At the tail of a chip conveyor the hinged belt turns upward through 180°, and a wall round it must hold coolant and chips in. Measured from the turning axis, 63.5 mm above the casing's underside, the belt's side wings sweep out to 58 mm; the casing's side plates stand 445 mm apart and end in a 63.5 mm radius; and 25.5 mm toward the head the wall meets the floor and, above, the side flanges, all 3 mm thick with their outer faces 63.5 mm from the axis. Beside these joints a bend relief, 3 mm wide, runs 9 mm into each side plate from its lower and its upper edge. A curved liner for the cleats, 338 mm wide, lands on its inner face, and through it a jammed chip can push with 65 N m / 33 mm = 2 kN; yearly need is 200.

The wings leave little room inside the casing's outline, so the wall follows them as half a drum. With 3 mm sheet its outer face matches the side plates' 63.5 mm radius, and its inner face at 60.5 mm clears the wings by about 2.5 mm.

A flat of 25.5 mm at each edge carries the drum to the floor and the flanges. Having their thickness, it butts against them flush inside and out, and the returning belt meets no step.

The blank is a plain S235 rectangle, laser-cut and rolled between the two flats. It is 445 mm wide, so it fits between the side plates and is welded along their curved edges. To close the tail against coolant, the weld must also run on along the flats and across the joint with the floor, and fill the bend reliefs, which reach 6 mm past the wall's inner face.

If a jam's whole 2 kN went through one flat, the pull along the sheet would be only 2,000/(445 × 3) = 1.5 MPa. A push square to the drum also bends it. Such a push runs through the axis, so its lever about the joint with the floor is at most √(62² + 25.5²) = 67 mm. Spread over the liner's 338 mm, and with the side plates' hold left out, it would give 2,000 × 67/(338 × 3²/6) = 264 MPa, over the 235 MPa at which S235 yields. The welds along the curved edges must therefore bear part of the push. As a beam between the side plates, the half drum has a section modulus of about 5,400 mm³ and would carry all of it at 2,000 × 445/4/5,400 = 41 MPa; being far stiffer that way, it leaves the joint with the floor little to bear. The flush joints set the thickness, and 3 mm is strong enough with those welds, though not by the wide margin that the pull alone suggests.

The part in OpenSCAD (millimetres):

```openscad
// Tail wall. Half a drum with a flat at each edge. Origin: on its axis.

$fn = 192;

LENGTH = 2134;
WIDTH = 451;
FRAME_H = 127;
WALL = 3;
SIDE_X = WIDTH / 2;
INNER_X = SIDE_X - WALL;
TAIL_R = FRAME_H / 2;
TAIL_Y = LENGTH - TAIL_R;
DECK_Y = 2045;  // flanges and pan end here, and the tail wall begins
eps = 0.01;

flat = TAIL_Y - DECK_Y;

// Half a disc, run on straight from its diameter.
module half_drum(r, run) {
    polygon(concat(
        [[-run, -r]],
        [for (i = [0 : $fn / 2]) let (a = -90 + 360 * i / $fn) [r * cos(a), r * sin(a)]],
        [[-run, r]]
    ));
}

rotate([90, 0, 90])
    linear_extrude(height = 2 * INNER_X, center = true)
        difference() {
            half_drum(TAIL_R, flat);
            half_drum(TAIL_R - WALL, flat + eps);
        }
```
